A drone's flat body has four hollow sides. Each follows an arc about an upright axis outside the body; angles count from the middle of the side. This cover closes the stretch next to an arm.
- Two plates, 2 mm thick and 66 mm apart, end at radius 567.3 mm. Their edges should be hidden.
- The next panel ends at 13.25°, with a 10 mm post at 13.5° and radius 573.5 mm.
- Towards the arm there is room up to 33.5°. Behind the face there is less: 12 mm back, the slot in the upper plate through which the arm swings up starts at 30.4°, and a window in the lower plate at 28.5°.
- At one end of each side, the housing of the arm's catch reaches out to radius 569.8 mm near 24°, from 4.5 to 19.5 mm above mid-height.
- One 2.9 × 9.5 tapping screw comes through each plate at 24°, radius 572 mm.
- The cover must come off outward with both plates in place, since a hinge pin behind it needs access.
- Every side has one such place at each end, mirrored.
- It carries no load. Rain and spray.
- 400 a year.

The two ends of a side are mirrored, and along the cover both plates have the same edge and screw holes. If the cover is symmetrical about its mid-height, one part turned over fits both ends, and 400 a year justify a mould. PC-ABS is tough enough for a cover that is taken off for service.

The skin is 2 mm thick, with its face at radius 565 mm, and 70 mm tall, so it hides both plate edges. It runs from 13.75° to 32.7°, about 187 mm.

Two lips go in between the plates and reach 12 mm back from the face. They taper by 0.7° for the mould. They measure 65.6 mm over their outer faces at the root, which leaves 0.2 mm to each plate. If they filled the whole 66 mm, a cover only 0.1 mm over size would bind 4 mm before it is home. Nothing hooks behind the plates, so with two screws out the cover pulls straight off. Each screw bites in a small boss, in a 2.3 mm hole 8.2 mm deep, which takes the 7.5 mm of screw that passes the plate, and draws the lip up to the plate there. If the boss were solid up to the skin, 5.9 mm of plastic would lie between the face and the hole, against 2 mm elsewhere, and leave a sink in the face. So each boss has a slot right behind the skin, 4 mm wide, 1.9 mm thick and 7.8 mm deep, from the same side core as the screw hole. It leaves 2.1 mm of plastic at the face and 1.9 mm between slot and hole, and its sides taper by 0.7° for the core.

The model, in FreeCAD:

```python
"""Corner wall, moulded. It slides outward and bares a hinge pin.
The origin lies on its face, at 24° and mid-height. y points into the body, the side's axis stands at y = -565, and angles grow towards -x."""

import math
import FreeCAD as App
import Part
from FreeCAD import Vector

Z = Vector(0, 0, 1)
SIDES = (-1, 1)
PLATE_T, BAY_H = 2, 66
WALL_R = 565
WALL_T = 2
WALL_LIP = 10
POST_ANGLE = 13.5
SEAM_ANGLE = 0.25
WALL_END = 32.7
LIP_ENDS = (-46, 96)
LIP_DRAFT = 0.7
LIP_GAP = 0.2  # between each lip's root and its plate
CORNER_SCREW, CORNER_BOSS, CORNER_BOSS_R = 24, (6.6, 9), 572
CORNER_SLOT = [(0, 2, 2.1, 4), (8, 1.9, 2.2, 3.9)]  # behind the skin, at its mouth and its end: distance from the plate, half width, front and back


def outline(points):
    """A closed wire through the points."""
    points = [Vector(*point) for point in points]
    return Part.makePolygon(points + points[:1])


def sector(profile, start, end):
    """Part of a ring, between two angles from +y. The profile's points are (y, z)."""
    axis = Vector(0, -WALL_R, 0)
    face = Part.Face(outline([(0, y, z) for y, z in profile]))
    return face.rotated(axis, Z, start).revolve(axis, Z, end - start)


# at, along, diameter, depth
CORNER_BORES = [(Vector(0, CORNER_BOSS_R - WALL_R, side * BAY_H / 2), Vector(0, 0, -side), 2.3, CORNER_BOSS[1] - 0.5) for side in SIDES]

high, low, tip, draft = BAY_H / 2 - LIP_GAP, BAY_H / 2 - LIP_GAP - WALL_T, WALL_T + WALL_LIP, WALL_LIP * math.tan(math.radians(LIP_DRAFT))
lip = [(1, high), (WALL_T, high), (tip, high - draft), (tip, low + draft), (WALL_T, low), (1, low)]
ends = Part.Face(outline([
    (LIP_ENDS[0], -15, -BAY_H),
    (LIP_ENDS[1], -15, -BAY_H),
    (LIP_ENDS[1] - 1, 15, -BAY_H),
    (LIP_ENDS[0] + 1, 15, -BAY_H),
])).extrude(Vector(0, 0, 2 * BAY_H))
lips = [sector([(y, side * z) for y, z in lip], -12, 8).common(ends) for side in SIDES]

top = BAY_H / 2 + PLATE_T
skin = sector([(0, top), (WALL_T, top), (WALL_T, -top), (0, -top)],
              POST_ANGLE + SEAM_ANGLE - CORNER_SCREW, WALL_END - CORNER_SCREW)

boss_length = CORNER_BOSS_R + CORNER_BOSS[0] / 2 - WALL_R - 1
bosses = []
for side in SIDES:
    middle = side * (BAY_H - CORNER_BOSS[1] - 1) / 2
    sections = []
    for along in (0, boss_length):
        inset = along * math.tan(math.radians(1))
        x, z = CORNER_BOSS[0] / 2 - inset, CORNER_BOSS[1] / 2 - inset
        sections.append(outline([
            (-x, 1 + along, middle - z),
            (x, 1 + along, middle - z),
            (x, 1 + along, middle + z),
            (-x, 1 + along, middle + z),
        ]))
    bosses.append(Part.makeLoft(sections, True, True))

part = skin.multiFuse(lips + bosses).removeSplitter()

for at, along, d, depth in CORNER_BORES:
    part = part.cut(Part.makeCylinder(d / 2, depth, at, along))

for side in SIDES:  # the slots keep the bosses from leaving a sink in the face
    sections = []
    for down, half, front, back in CORNER_SLOT:
        z = side * (BAY_H / 2 - down)
        sections.append(outline([(-half, front, z), (half, front, z), (half, back, z), (-half, back, z)]))
    part = part.cut(Part.makeLoft(sections, True, True))

result = part
Part.show(result)
```
